- Houses the two outgoing terminals at the foot of a 36 mm wide rail breaker, and encloses its leakage sensor.
- Datum: x=0 rail seat (front negative), y=0 mid-width, z=0 bottom; mm.
- M5 screws lie along x at y=±8.8, z=6.8. Their 8 mm heads face the front at x=−41; a driver applies 2.5 Nm.
- Each screw draws a steel cage, 13 wide and 8.6 high, 6.6 forward. Open, the cage ends at x=−15.2.
- A plastic shutter, 14.8 wide, lies under each cage at z=1.6 to 2.5 and moves with it.
- Load plates, 7×1.2, front face x=−25.9, hang down to z=3. From z=12.75 up they are 11.6 wide. Cables may pull on them.
- Sensor: 23.6 across, centre x=−23.2, from z=16.3 up.
- The breaker's case lies above z=29 and behind x=−10.4. Its 1.4 floor has a slot per pole, x −44.4 to −42.3, 15.4 wide. Over the floor lies a bimetal strip, at y=5.3 to 12.3 and from z=32 up.
- A bottom insert follows from x=−24.1 and must stay tied to this part.
- No finger may touch live metal. 200,000 a year.

Cages and screws go in from the rear, so the housing is open there and is drawn from the mould along the screws. It is injection moulded in flame-retardant PA6-GF30, which insulates both terminals.

- Access holes are 6.5 mm against 8 mm heads: the driver enters, the screw can't leave.
- Tightening tries to turn the cage: 2,500 Nmm / 13 mm is about 190 N if its top and bottom edges bear, and 2,500 Nmm / 8.6 mm about 290 N if its sides bear on the guides. A roof close above the cage, 1.5 mm thick at the front, and guides at the cage's corners take that.
- The roof's slots pass the 7 mm plates but not their 11.6 mm upper part, which rests on the roof. A pull on the cable therefore ends in the housing.
- A wall, 1.6 mm thick at the front, parts line from neutral.
- Two tongues, 15.1 mm wide, enter the case's floor. Barbs with 0.8 mm reach snap over it.
- A dovetail notch in the bottom edge holds the insert.

The part in CadQuery (millimetres):

```python
"""Terminal housing."""

import math
import cadquery as cq

WIDTH, HEIGHT, PITCH = 36, 92, 17.6
HALF = 7.7  # half the depth of a pole's room
WALL, DRAFT, PLAY, SEAM = 1.4, 0.55, 0.15, 0.1
SHOULDER = -44.3
NOSE_LOW = 29
STEP, RECESS = -10.4, 0.25  # edge and depth of the cooling recess in each side
INSERT_FRONT = -24.2
INSERT_HIGH = 8.7
LINER = 16.8  # the housing laps inside the insert
FLOOR, TONGUE_TOP, BARB_Y = NOSE_LOW + WALL, 31.6, 3.15
PANEL = [(-32.5, HEIGHT + 1), (-32.5, 69.1), (-37.9, 69.1), (-37.9, 23.1), (-32.5, 23.1), (-32.5, -1), (STEP, -1), (STEP, HEIGHT + 1)]
SINK_D = 4
HOUSING_DIMPLE = (-41.4, 23.3)
TERMINAL_Y, ACCESS_D, COLLAR = 6.8, 6.5, -41.2
STRIP_T = 1.2
STRIP_W = 7
PLATE_X, MOUTH, MOUTH_W = -25.9, 7, 7.5
CAGE_T = 2.5
CAGE_W = 8
CAGE_H = 8.6
CAGE_BACK, CAGE_GUIDE = PLATE_X + STRIP_T + MOUTH + CAGE_T, CAGE_W / 2 + CAGE_T + PLAY
ROOF, ROOF_T = TERMINAL_Y + CAGE_H / 2 + PLAY, 1.5  # wall over the load terminals
SENSOR_Z = 16.3


def access_hole():
    """The screwdriver's way to a terminal screw, along x."""
    r = ACCESS_D / 2
    section = [(-72, 0), (-72, r + 1.85), (-44.5, r + 1.55), (-43.2, r + 0.05), (COLLAR + 0.1, r), (COLLAR + 0.1, 0)]
    return cq.Workplane("XY").polyline(section).close().revolve(360, (0, 0, 0), (1, 0, 0))


def along_x(y0, z0, y1, z1, end, start=-46):
    """A wall of the terminal housing, narrowing toward the back; it has its nominal size at x = -40."""
    grow = 2 * (-40 - start) * math.tan(math.radians(DRAFT))
    return (
        cq.Workplane("YZ", origin=(start, (y0 + y1) / 2, (z0 + z1) / 2))
        .rect(abs(y1 - y0) + grow, z1 - z0 + grow)
        .extrude(end - start, taper=DRAFT)
    )


def room(y0, z0, y1, z1, start):
    """A hollow that widens from start to the open back at x = 0; it has its nominal size at x = -40."""
    grow = 2 * 40 * math.tan(math.radians(DRAFT))
    return (
        cq.Workplane("ZY", origin=(0, (y0 + y1) / 2, (z0 + z1) / 2))
        .rect(z1 - z0 + grow, abs(y1 - y0) + grow)
        .extrude(-start, taper=DRAFT)
    )


def wire_mouths():
    low, high, lean, radius = -1, WALL + 0.3, 12, 0.8
    grow = (WALL - low) * math.tan(math.radians(lean))
    return (
        cq.Workplane("XY", origin=(PLATE_X + STRIP_T + MOUTH / 2, 0, low))
        .pushPoints([(0, PITCH / 2), (0, -PITCH / 2)])
        .rect(MOUTH - 2 * radius, MOUTH_W - 2 * radius)
        .offset2D(radius + grow)
        .extrude(high - low, taper=lean)
    )


def dovetail(low=-5, high=WALL + 0.4, neck=1.85, reach=3.6):
    """The notch that ties the housing's bottom to the insert."""
    half = [(INSERT_FRONT + 0.5, neck), (INSERT_FRONT - 0.5, neck), (INSERT_FRONT - 0.5 - reach, neck + reach / 2)]
    return (
        cq.Workplane("XY", origin=(0, 0, low))
        .polyline(half + [(x, -y) for x, y in half[::-1]])
        .close()
        .extrude(high - low)
        .edges("|Z and <X")
        .fillet(0.5)
    )


def plate_slots():
    """Where the load plates stand in the roof of their pockets."""
    low, high, lean = ROOF - 0.3, SENSOR_Z + 1, 1
    grow = 2 * (high - ROOF) * math.tan(math.radians(lean))
    return (
        cq.Workplane("YX", origin=(PLATE_X + STRIP_T / 2, 0, high))
        .pushPoints([(PITCH / 2, 0), (-PITCH / 2, 0)])
        .rect(STRIP_W + 2 * PLAY + grow, STRIP_T + 0.2 + grow)
        .extrude(high - low, taper=lean)
    )


def housing_dimple():
    return (
        cq.Workplane("XZ", origin=(0, WIDTH, 0))
        .moveTo(*HOUSING_DIMPLE)
        .circle(SINK_D / 2)
        .extrude(WIDTH / 2 + 0.8)
    )


def make_terminal_housing():
    """Drawn as it stands in the product."""
    side, guide, groove = WIDTH / 2, CAGE_GUIDE, TERMINAL_Y - CAGE_H / 2 + PLAY
    housing = along_x(-side, 0, side - RECESS, NOSE_LOW - PLAY, STEP - SEAM)
    housing = housing.cut(room(-side + 1.7, WALL, side - 1.7, 35, SHOULDER + 1.5))

    # Liners that guide the cages and lap the insert's seams; the shutters run under them
    for s in (1, -1):
        housing = housing.union(along_x(s * (PITCH / 2 + guide - PLAY), groove, s * (side - 1), ROOF + 0.5, CAGE_BACK))
    housing = housing.cut(room(-20, -5, 20, groove + 0.05, INSERT_FRONT))
    for s in (1, -1):
        housing = housing.cut(room(s * LINER, -5, s * 20, INSERT_HIGH - 0.1, INSERT_FRONT))

    # Collar of the screws, barrier, roof and the corner guides that take the screws' torque
    housing = (
        housing.union(along_x(-side + 1, 1, side - 1, ROOF + 0.5, COLLAR))
        .union(along_x(-0.8, 0.9, 0.8, SENSOR_Z - 0.3, INSERT_FRONT))
        .union(along_x(-0.8, 2, 0.8, SENSOR_Z - 0.3, CAGE_BACK - 0.2))
        .union(along_x(-side + 0.8, ROOF, side - 0.8, ROOF + ROOF_T, STEP - SEAM))
    )
    for z0, z1 in ((groove, groove + 1.5), (ROOF - 1.4, ROOF + 0.6)):
        housing = housing.union(along_x(guide - PITCH / 2, z0, PITCH / 2 - guide, z1, INSERT_FRONT))

    front = (
        cq.Workplane("XZ")
        .polyline([(SHOULDER, 35), (SHOULDER, 9), (-42.9, 0), (-40, 0), (-40, -2), (-50, -2), (-50, 35)])
        .close()
        .extrude(20, both=True)
        .edges(cq.selectors.NearestToPointSelector((SHOULDER, 0, 9)))
        .fillet(80)
        .edges(cq.selectors.NearestToPointSelector((-42.9, 0, 0)))
        .fillet(0.8)
    )
    housing = housing.cut(front)

    slope = math.tan(math.radians(DRAFT))
    panel = (
        cq.Workplane(cq.Plane(origin=(-40, RECESS - side, 0), xDir=(1, slope, 0), normal=(slope, -1, 0)))
        .center(40, 0)
        .polyline(PANEL)
        .close()
        .extrude(2)
        .edges()
        .filter(lambda e: e.Length() < 2.1 and 20 < e.Center().z < 70)
        .fillet(2)
    )
    housing = housing.cut(panel).cut(housing_dimple()).cut(dovetail()).cut(plate_slots())

    # Tongues, with barbs near the middle, clear of the bimetal, where the front wall can give
    barb = [(SHOULDER + x, z) for x, z in ((0.2, TONGUE_TOP), (-0.8, 30.7), (-0.8, FLOOR + 0.1), (0, FLOOR + 0.1), (0, 29), (1.2, 29), (1.2, TONGUE_TOP))]
    for y in (PITCH / 2, -PITCH / 2):
        tongue = cq.Workplane("XY", origin=(SHOULDER, y, 28)).box(
            1.2, 2 * (HALF - PLAY), FLOOR - 0.1 - 28, centered=(False, True, False)
        )
        housing = housing.union(tongue)
    for y in (BARB_Y, -BARB_Y):
        housing = housing.union(cq.Workplane("XZ", origin=(0, y, 0)).polyline(barb).close().extrude(1.9, both=True))

    housing = housing.cut(wire_mouths())
    for y in (PITCH / 2, -PITCH / 2):
        housing = housing.cut(access_hole().translate((0, y, TERMINAL_Y)))
    return housing


result = make_terminal_housing()
```
